At the tip of each climbing arm on our robot, a belt pulley in two halves turns on a pair of ball bearings. The axle turns with the pulley and must hold the whole stack together.

Zero is the middle of the stack. From -10.5 to 10.5 it consists of: pulley web 3 mm, spacer 1, bearing 6, spacer 1, bearing 6, spacer 1, web 3. All have a 10 mm bore. On the inner side the pulley's recess is 54 mm wide and ends at -13, and nothing may stand out of it. The outer side is reached with a key; a washer for M6 closes the stack there.

The belt and the ground together load the pulley with up to 550 N. It runs in mud, salt and water. 50 a year.

One screw should clamp everything, so the axle is a headed pin with a thread in its far end. It lives in salt and mud with no seal round it: 304 stainless, turned from bar.

The head is 16 mm across, to bear on the pulley's web, and 2 mm thick. It ends at -12.5, half a millimetre inside the recess.

The shank is drawn at 10.01 mm and turned to k5, 10.001 to 10.007, a light press in the bearings. It stops at 10.2. The stack ends at 10.5, so the washer meets the pulley first and the screw's force goes through webs, spacers and inner rings.

The M6 thread is 12 mm deep and leaves 2 mm of wall. Each web brings 275 N about 5.5 mm outside its bearing's middle. That is 1.5 N m, or 18 MPa in the threaded section, so a larger axle would only ask for larger bearings.

The part in build123d (millimetres):

```python
"""Tip axle. Its screw clamps both halves of the pulley, the inner rings and their spacers against its head."""

from build123d import *

X, Y, Z = Vector(1, 0, 0), Vector(0, 1, 0), Vector(0, 0, 1)  # z: along the axle, away from the robot
CUT = Mode.SUBTRACT
LEAD_IN = 0.4
PRESS = 0.01  # interference as drawn; the shank is turned to k5
PITCH = {2.5: 0.45, 3: 0.5, 4: 0.7, 5: 0.8, 6: 1.0, 8: 1.25, 10: 1.5}
END_PLAY = 0.3
TIP_WEB = (7.5, 10.5)


def spot(at, z_dir=Z, x_dir=None):
    """A place from its origin and the ways its z and x point."""
    z_dir = Vector(z_dir)
    return Plane(at, x_dir=x_dir if x_dir is not None else (Y if abs(z_dir.X) > 0.5 and abs(z_dir.Y) < 1e-9 else X if abs(z_dir.X) < 1e-9 else z_dir.cross(Z)), z_dir=z_dir).location


def outline(points, mode=Mode.ADD):
    area = sum(a[0] * b[1] - a[1] * b[0] for a, b in zip(points, [*points[1:], points[0]]))
    Polygon(*(points if area > 0 else points[::-1]), align=None, mode=mode)


def lathe(points):
    """The solid of a half section, given as (radius, z)."""
    return Solid.revolve(Face(Wire.make_polygon([(r, 0, z) for r, z in points])), 360, Axis.Z)


def holes(points, into, steps):
    """Stepped holes: steps are (diameter, depth) from the mouth inward."""
    cutter = lathe([(0, 0), *((d / 2, depth) for d, depth in steps), (0, steps[-1][1])])
    add([spot(p, into) * cutter for p in points], mode=CUT)


def tap(points, into, size, depth):
    """A blind thread, with the core hole running on under it."""
    core = size - PITCH[size]
    holes(points, into, [(size, 0), (size, depth), (core, depth), (core, depth + 2 * PITCH[size])])


def half_section(start, outside, inside=(), edge=LEAD_IN):
    """A turned piece from z = start: outside and inside are runs of (diameter, z where it ends). Proud corners are chamfered."""
    def stairs(runs):
        starts = [start, *(z for _, z in runs)]
        return [p for (d, z1), z0 in zip(runs, starts) for p in (Vector(d / 2, z0), Vector(d / 2, z1))]

    plain = stairs(outside) + stairs(inside or [(0, outside[-1][1])])[::-1]
    points = []
    for before, here, after in zip([plain[-1], *plain], plain, [*plain[1:], plain[0]]):
        arrive, leave = here - before, after - here
        if edge and here.X > 0 and arrive.cross(leave).Z > 0 and min(arrive.length, leave.length) > 2.4 * edge:
            points += [here - arrive.normalized() * edge, here + leave.normalized() * edge]
        else:
            points.append(here)
    with BuildSketch(Plane.XZ) as half:
        outline([(p.X, p.Y) for p in points])
    return half.sketch


def turned(start, outside, inside=(), edge=LEAD_IN):
    revolve(half_section(start, outside, inside, edge), Axis.Z)


end = TIP_WEB[1] - END_PLAY
with BuildPart() as axle:
    turned(-TIP_WEB[1] - 2, [(16, -TIP_WEB[1]), (10 + PRESS, end)])
    tap([(0, 0, end)], -Z, 6, 12)

result = axle.part
```
